Dealers will show our robot joints on the counter, and I need the stand that each one lies on. One pattern must take all three sizes: round housings of 125, 80 and 70 mm diameter, the longest about 80 mm, the heaviest up to 6 kg.

Take the counter as height zero and the stand's upright middle plane as the side datum. The joint's axis lies level in that plane, at least 70 mm up for every size. The joint is simply laid in and lifted out. It must not roll off when the stand is tipped 10 degrees sideways.

Stands are set in a row at 121.5 mm centres, one joint of each size side by side, so no part of the stand may reach past 60.75 mm from the middle plane. Customers should see the housing from every side, including where it rests. Use is indoors. We need 1,200 a year.

A V centres any diameter without clamps or inserts, so one shape serves all three housings. The joint rolls out only when the tip angle passes the flank angle. I make the V 108 mm wide and 16 deep: atan(16/54) = 16.5 degrees, against the 10 asked. A 90 degree V would touch the 125 mm housing 44 mm out on each side; this one touches it 18 mm out and leaves its flanks open to view.

The block is 60 mm high, with 44 mm under the V. The 70 mm housing then has the lowest axis, at 44 + 35/cos 16.5° = 80.5 mm. A width of 121.3 mm leaves 0.2 mm between neighbours, and 78 mm of depth carries nearly the whole length of the longest housing. The 125 mm housing overhangs its stand, to 62.5 mm from the middle plane, and clears an 80 mm one on the next stand by 121.5 - 62.5 - 40 = 19 mm. Two 125 mm joints would overlap by 3.5 mm, so they must not be set side by side at these centres.

Clear cast acrylic shows the resting side too. Each flank carries only about 31 N. The block is sawn and squared, each flank is milled level in soft jaws, and all faces are polished.

The model, in build123d:

```python
"""V-block. The display stand."""

from build123d import *

BLOCK_WIDTH = 121.5
BLOCK_DEPTH = 78
BLOCK_HEIGHT = 60
VEE_WIDTH, VEE_DEPTH, BLOCK_GAP = 108, 16, 0.2

half = BLOCK_WIDTH / 2 - BLOCK_GAP / 2
with BuildPart() as block:
    with BuildSketch(Plane.XZ):
        Polygon((-half, 0), (half, 0), (half, BLOCK_HEIGHT), (VEE_WIDTH / 2, BLOCK_HEIGHT), (0, BLOCK_HEIGHT - VEE_DEPTH),
                (-VEE_WIDTH / 2, BLOCK_HEIGHT), (-half, BLOCK_HEIGHT), align=None)
    extrude(amount=-BLOCK_DEPTH)

result = block.part
```
